The front edge of a hatch lid on a vehicle's steel deck must be held down where no screwdriver reaches, because a sloping shield passes only 35 mm above the deck there and comes lower further forward. The lid is 2 mm thick and lies on a foam seal that is 3 mm high when free and 2 mm when tight; it slides forward into place, and the deck ends 15 mm ahead of its edge. Five holders share the 716 mm wide edge, so 100 are needed a year, and they stand outdoors in mud and rain.

With no room for a tool, the holder has to work by the lid's own sliding motion. I make it a small hook with its profile laser-cut from 10 mm S355 plate, so the slot needs no machining, and weld it to the deck.

The throat is 4 mm high: 2 mm of squeezed foam and 2 mm of lid. Over the last 7 mm the jaw rises to 6 mm, and this ramp presses the lid onto the foam as it slides in. The hook reaches 14 mm over the lid. Its heel stops 1 mm short of the lid's edge, so the lid can go fully home. The foot is 14 mm long and ends 15 mm ahead of the lid, where the deck ends too. The whole hook is 14 mm high, and its front top corner is cut off at a slant.

The model, in build123d:

```python
"""Lid hook. The lid's edge lies at x = 0; the ramp presses it onto the foam as it slides in."""

from build123d import *

LID_T = 2
GASKET_GAP = 2
HOOK_T = 10
HOOK_H = 14
HOOK_FOOT = 15
HOOK_REACH = 14

top = GASKET_GAP + LID_T
with BuildPart() as part:
    with BuildSketch():
        Polygon((-HOOK_FOOT, 0), (-1, 0), (-1, top), (HOOK_REACH / 2, top), (HOOK_REACH, top + 2), (HOOK_REACH, HOOK_H), (-HOOK_FOOT / 2, HOOK_H), (-HOOK_FOOT, top), align=None)
    extrude(amount=HOOK_T)

result = part.part
```
